The voice board of a waiter robot sits inside the torso, beside the steel spine. It needs a carrier.

- The board is 90 x 64 mm, with four M3 holes on an 80 x 54 mm rectangle. Its long side lies level, front to back.
- The spine is an upright 38.1 mm square tube of mild steel with a 1.5 mm wall. The board stands parallel to its left face, with its middle 14 mm ahead of the tube's axis.
- Keep 10 mm free behind the board for its solder joints.
- The board is screwed on and off from the left only.
- Load is the board and its plugs, and the robot's gentle shaking. Dry, indoors. We need 200 a year.

A light board on a steel tube needs little more than a flat surface with four fixed threads. I use a laser-cut plate of mild steel, because it can be welded straight to the tube's face.

The plate is 98 x 72 mm, 4 mm larger than the board all round, so the board's edges are covered from the spine's side when hands work in the torso; from the left they stay open. Its corners are rounded to 5 mm.

Four 4.2 mm holes on the 80 x 54 mm pattern take press-in M3 standoffs, 12 mm long, which let every screw go in from the left. Their length counts from the back of the plate, so they leave 12 - 1.9 = 10.1 mm free behind the board; 10 mm ones would leave only 8.1 mm. The holes lie at 54 mm ahead of the tube's axis and 26 mm behind it. Both rows are clear of the 19 mm half width of the tube, so the standoffs can still be pressed in after welding. The sheet is 1.9 mm thick.

The model, in OpenSCAD:

```openscad
// Board plate. The origin is the plate's middle on the tube's face, 14 mm ahead of the tube's axis; x points to the rear, y up and z to the left.

$fn = 96;

THIN = 1.9;
STANDOFF_D = 4.2;
BOARD_INSET = 5;
VOICE_BOARD = [90, 64];
SIDES = [-1, 1];
eps = 0.01;

function corners(width, length) =
    [for (i = SIDES, j = SIDES) [i * width / 2, j * length / 2]];

// At the corners of the board.
function board_holes(size) =
    corners(size[0] - 2 * BOARD_INSET, size[1] - 2 * BOARD_INSET);

// Round holes through the plate.
module holes(points, diameter) {
    for (p = points)
        translate([p[0], p[1], -eps])
            cylinder(d = diameter, h = THIN + 2 * eps);
}

module rounded_rectangle(width, length, r) {
    offset(r = r)
        square([width - 2 * r, length - 2 * r], center = true);
}

difference() {
    linear_extrude(THIN)
        rounded_rectangle(VOICE_BOARD[0] + 8, VOICE_BOARD[1] + 8, 5);
    holes(board_holes(VOICE_BOARD), STANDOFF_D);
}
```
